Top piece of a removable massage head: it plugs into the robot, closes the head's hollow body and carries its electrical sockets. 200 a year.

Z 0 is the face that meets the robot's coupling, Z toward the robot. The coupling has a 32 mm bore, 28 mm deep, and a 6.05 mm dowel hole, 7 mm deep, at radius 25 mm, 0°. Two hand screws with 6 mm tips close in from opposite sides at Z 20, and stop 14 mm from the axis.

Underneath is a plastic body with a 105 mm rim and two bulges 31 mm across, centred 52 mm from the axis at ±90°. It has four M3 inserts, 4 mm long, at radius 27 mm and 45°. Over each bulge comes a port for an M15 × 1 panel socket: thread 17 mm long, flange 22 mm, nut 20 mm across and 3 mm thick.

Loads: 80 N pressing, and 16 N sideways 94 mm below Z 0.

The stub must fit closely and the plate has a lobed outline, so the collar is turned with its stub from 6061-T6, then milled round the edge, drilled and anodised.

The stub is 31.92 mm across and 27 mm long, 1 mm short of the bore's floor. A groove 6.2 mm wide and 2 mm deep at Z 20 takes the tips of the hand screws. A dowel pressed into the face sets the angle. A 20 mm bore makes the collar 35 g lighter. Nothing passes through it, so it is blind and flat-bottomed, 41 mm deep from the stub's end, which leaves a 3 mm floor at the plate's underside. A through bore would leave the hollow body open whenever the head is off the robot, and gel or cleaning fluid could run in onto the wiring.

The plate is 17 mm thick and 106 mm across, with 32 mm lobes that cover the body's bulges. The sockets' thread is as long as the plate is thick, so a 24 mm pocket, 8 mm deep, is cut under each port. It leaves a 9 mm seat and room to turn the nut.

Four M3 screws sit in counterbores 9 mm deep. M3 × 12 screws then reach 4 mm into the inserts.

CAD program (build123d, mm):

```python
"""Head collar."""

import math
from collections import namedtuple
from functools import cache
from build123d import *

SLIP = 0.04
DOWEL_PRESS = 0.02  # a dowel is so much larger than the hole that holds it
DOWEL_D = 6
ISO_PCD = 50
STUB_D, STUB_BORE, STUB_H, LATCH_Z, LATCH_GROOVE_D, LATCH_GROOVE_W = 32, 20, 27, 20, 28, 6.2
STUB_FLOOR = 3  # left under the stub's bore, to keep gel and cleaning fluid out of the head
COLLAR_D, COLLAR_H, LOBE_R, LOBE_D, LOBE_BLEND, SOCKET_D = 106, 17, 52, 32, 7, 15
NUT_POCKET = (24, 8)  # under each port of the collar
HEAD_SCREW_R = 27
PITCH = {2: 0.4, 3: 0.5, 4: 0.7, 5: 0.8, 6: 1, 8: 1.25, 10: 1.5, 12: 1.75}
CLEARANCE = {3: 3.4, 4: 4.5, 5: 5.5, 6: 6.6, 8: 9}
DRILL_POINT = 118
FLIP = Rot(180, 0, 0)


def revolved(points, axis=Axis.Z, mode=Mode.ADD):
    """Revolves a half section through (diameter, place along the axis); a third number chamfers that corner."""
    flat, corners = [Vector(p[0] / 2, p[1]) for p in points], []
    for k, (point, at) in enumerate(zip(points, flat)):
        corners += [at + (flat[(k + way) % len(flat)] - at).normalized() * point[2] for way in (-1, 1)] if len(point) > 2 else [at]
    with BuildSketch(Plane.XZ) as section:
        with BuildLine():
            Polyline([(c.X, c.Y) if axis == Axis.Z else (c.Y, c.X) for c in corners], close=True)
        make_face()
    return revolve(section.sketch, axis, mode=mode)


def ring(outside, inside, z0, z1, mode=Mode.ADD):
    return revolved([(inside, z0), (outside, z0), (outside, z1), (inside, z1)], mode=mode)


Holes = namedtuple("Holes", "places kind d depth through head sink", defaults=(True, None, 0))


def drill(*sets):
    for h in sets:
        core = h.d - PITCH[h.d] if h.kind == "tap" else h.d - 0.2 if h.kind == "ream" else h.d
        floor = h.depth + (2 * PITCH[h.d] if h.kind == "tap" else 1 if h.kind == "ream" else 0)
        point = 0 if h.kind == "flat" else core / 2 / math.tan(math.radians(DRILL_POINT / 2))
        mouth = [(h.head[0], 0.2), (h.head[0], -h.head[1]), (h.d, -h.head[1])] if h.head else [(h.sink + 2, 1), (h.d, (h.d - h.sink) / 2)] if h.sink else [(h.d, 0.2)]
        end = [(0, -h.depth)] if h.through else [(core, -h.depth), (core, -floor)] * (core < h.d) + [(0, -floor - point)]
        with BuildPart() as tool:
            revolved([(0, 0.2), *mouth, (h.d, -h.depth), *end])
        with Locations(*h.places):
            add(tool.part, mode=Mode.SUBTRACT)


def spaced(count, start=0):
    return [start + 360 * k / count for k in range(count)]


def on_circle(radius, angles, z, down=False):
    return [Rot(0, 0, a) * Pos(radius, 0, z) * (FLIP if down else Pos()) for a in angles]


def collar_outline(stock=0):
    with BuildSketch() as outline:
        Circle(COLLAR_D / 2 + stock)
        with Locations((0, LOBE_R), (0, -LOBE_R)):
            Circle(LOBE_D / 2 + stock)
        fillet([v for v in outline.vertices() if abs(math.hypot(v.X, v.Y) - COLLAR_D / 2 - stock) < 0.01 and abs(v.Y) > 1], LOBE_BLEND)
    return outline.sketch


def head_collar_holes():
    return [Holes(on_circle(HEAD_SCREW_R, spaced(4, 45), 0), "drill", CLEARANCE[3], COLLAR_H, head=(6.5, 9)),
            Holes(on_circle(LOBE_R, spaced(2, 90), 0), "ream", SOCKET_D, COLLAR_H),
            Holes(on_circle(ISO_PCD / 2, [0], 0), "ream", DOWEL_D - DOWEL_PRESS, 7, False),
            Holes(on_circle(LOBE_R, spaced(2, 90), -COLLAR_H, down=True), "flat", *NUT_POCKET, False)]


@cache
def make_head_collar():
    groove, stub = (LATCH_Z - LATCH_GROOVE_W / 2, LATCH_Z + LATCH_GROOVE_W / 2), STUB_D - 2 * SLIP
    with BuildPart() as collar:
        extrude(collar_outline(), -COLLAR_H)
        revolved([(0, 0), (stub, 0), (stub, groove[0]), (LATCH_GROOVE_D, groove[0]), (LATCH_GROOVE_D, groove[1]), (stub, groove[1]), (stub, STUB_H, 1), (0, STUB_H)])
        ring(STUB_BORE, 0, STUB_FLOOR - COLLAR_H, STUB_H, Mode.SUBTRACT)
        drill(*head_collar_holes())
    return collar.part


result = make_head_collar()
```
